Needed: the foot under each end of a cross beam that carries a robot's lifting boom on the hull's deck.

Datum: the point on the deck's side edge that lies in line with the beam's axis.

- The beam is a 40 mm square steel tube. It ends 33 mm inboard of the datum.
- The deck has two M6 threads, 20 mm inboard and 45 mm to each side of the beam's axis.
- An open chain runs 11 mm outside the deck's edge; nothing may reach over that edge.
- The deck ends 65 mm behind the beam's axis.
- Load on each foot: 300 N upward, and 60 N m that tilts it about the beam's axis.
- Outdoors. Ten a year.

The tilting moment governs. If the foot tips about its far edge, 102 mm from the loaded screw, that screw pulls with about 590 N, plus 150 N of the lift. Over the 25 mm from screw to beam this bends the plate with 18.5 N m.

Only 25 mm of the plate's width lies under the beam. If that strip carries it all, 6 mm of S235 sees about 123 MPa. At 3 mm it would be 493 MPa, far past yield.

The plate is 58 × 114 mm. Its outer edge is flush with the deck's, clear of the chain, and its inner edge reaches 25 mm under the beam for the weld. Two 6.6 mm holes take the screws, with 20 mm between beam and screw head for weld and key. It is a plain laser-cut blank with 5 mm corners.

The model, in FreeCAD:

```python
"""Boom foot, about the plate's middle: x points outboard, y runs along the deck's edge and z points up. The brief's datum is at (29, 0, -3)."""

import FreeCAD as App
import Part
from FreeCAD import Vector

THICK = 6
CLEAR = {3: 3.4, 4: 4.5, 5: 5.5, 6: 6.6, 8: 9, 10: 11, 12: 13.5, 14: 15.5}
HULL_HALF = 258
DECK_SCREW_X = 238
FOOT_SCREW_Y = (85, 175)
BOOM_PIVOT = (130, 620)
FOOT = (58, 114)

FOOT_X = HULL_HALF - FOOT[0] / 2
t = THICK
holes = [(CLEAR[6], DECK_SCREW_X - FOOT_X, y - BOOM_PIVOT[0]) for y in FOOT_SCREW_Y]

plate = Part.makeBox(FOOT[0], FOOT[1], t, Vector(-FOOT[0] / 2, -FOOT[1] / 2, -t / 2))
plate = plate.makeFillet(5, [e for e in plate.Edges if e.BoundBox.ZLength > t / 2])
for d, x, y in holes:
    plate = plate.cut(Part.makeCylinder(d / 2, t + 2, Vector(x, y, -t / 2 - 1)))

result = plate
Part.show(result)
```
